A toy rover listens through an opening in the curved front of its shell. This part covers the opening, holds the microphone behind it and is in plain sight.

Datum: the point where the opening's axis meets the shell's outer surface, with z outward.

- The shell's outside is a cylinder of 46 mm radius, with its axis crosswise; the wall is 2.5 mm thick.
- The opening is round, 12.8 mm across.
- The microphone is 9.7 mm in diameter and 4.5 mm deep. Its front sits at z = -3 and must hear the room.
- The edge of the camera's opening is 13 mm from the axis; stay clear of it.
- Stand no more than 2.5 mm proud of the shell.
- Indoor use, handled by children.
- 100,000 a year.

The part has to close a 12.8 mm hole on a curve and locate a 9.7 mm capsule, so I make cover and cup in one ABS moulding. The cover is 24 mm across, which leaves 5.6 mm all round the hole for glue and stays 1 mm short of the camera's opening. Its back follows the 46 mm radius, and its face stands 1.7 mm proud.

The cup enters the hole with about 0.16 mm of play all round. Its 10 mm seat takes the capsule, which stops on a 1 mm ledge at z = -3. In front of that is an 8 mm air chamber, fed by seven 1.2 mm holes with 7.9 mm² of open area. A ring groove, 0.5 mm deep, sets off the rim. The cup walls have 0.8° of draft, and the mould's core pulls out of the back.

The model, in build123d:

```python
"""Microphone disc."""

from math import cos, radians, sin, tan
from build123d import *

DRAFT = 0.7
BARREL_R = 46
MIC_DISC = (44, 52, 12, 6.25)
DISC_THICK, CUP_WALL, CUP_SEAT, CUP_DEPTH = 1.2, 1.25, 3, 7
DISC_RIM, DISC_GROOVE, DISC_RISE = 1.8, 1.2, 0.5
CUT, KEEP = Mode.SUBTRACT, Mode.INTERSECT
ORIGIN = [(0, 0)]
STANDING = (Align.CENTER, Align.CENTER, Align.MIN)


def polar(r, angle):
    return r * cos(radians(angle)), r * sin(radians(angle))


def lean(height, draft=DRAFT):
    return abs(height) * tan(radians(draft))


def post(spots, root, tip, r, draft=DRAFT, mode=Mode.ADD):
    """Round posts or core holes along z: radius r at the tip, wider at the root by the draft."""
    wide, height = r + lean(tip - root, draft), abs(tip - root)
    with Locations(*[(x, y, min(root, tip)) for x, y in spots]):
        if draft:
            Cone(*((wide, r) if tip > root else (r, wide)), height, align=STANDING, mode=mode)
        else:
            Cylinder(r, height, align=STANDING, mode=mode)


def hole(spots, mouth, end, r, draft=0):
    post(spots, mouth, end, r, draft, CUT)


def disc_roll(r):
    """A cylinder on the barrel's axis, in a disc's own frame."""
    with BuildPart() as body:
        with Locations((0, 0, -BARREL_R)):
            Cylinder(r, 120, rotation=(90, 0, 0))
    return body.part


disc = MIC_DISC
grille = [(0, 1), (2.7, 6)]

_, _, r, cup = disc
with BuildPart() as groove:
    with BuildSketch(Plane.XY.offset(-4)):
        Circle(r - DISC_RIM)
        Circle(r - DISC_RIM - DISC_GROOVE, mode=CUT)
    extrude(amount=8)
    add(disc_roll(BARREL_R + DISC_THICK), mode=CUT)
with BuildPart() as back:
    add(disc_roll(BARREL_R))
    post(ORIGIN, 1, -CUP_DEPTH, cup - lean(8, 0.8), 0.8, CUT)
with BuildPart() as room:
    post(ORIGIN, -CUP_SEAT, 1, cup - CUP_WALL - 1, 0)
    add(disc_roll(BARREL_R), mode=KEEP)
with BuildPart() as cover:
    post(ORIGIN, -CUP_DEPTH, 4, r, 0)
    add(disc_roll(BARREL_R + DISC_THICK + DISC_RISE), mode=KEEP)
    add(groove.part, mode=CUT)
    add(back.part, mode=CUT)
    add(room.part, mode=CUT)
    hole(ORIGIN, -CUP_DEPTH, -CUP_SEAT, cup - CUP_WALL, 0.8)
    hole([polar(ring, 360 * k / n) for ring, n in grille for k in range(n)], -CUP_SEAT, 4, 0.6)

result = cover.part
```
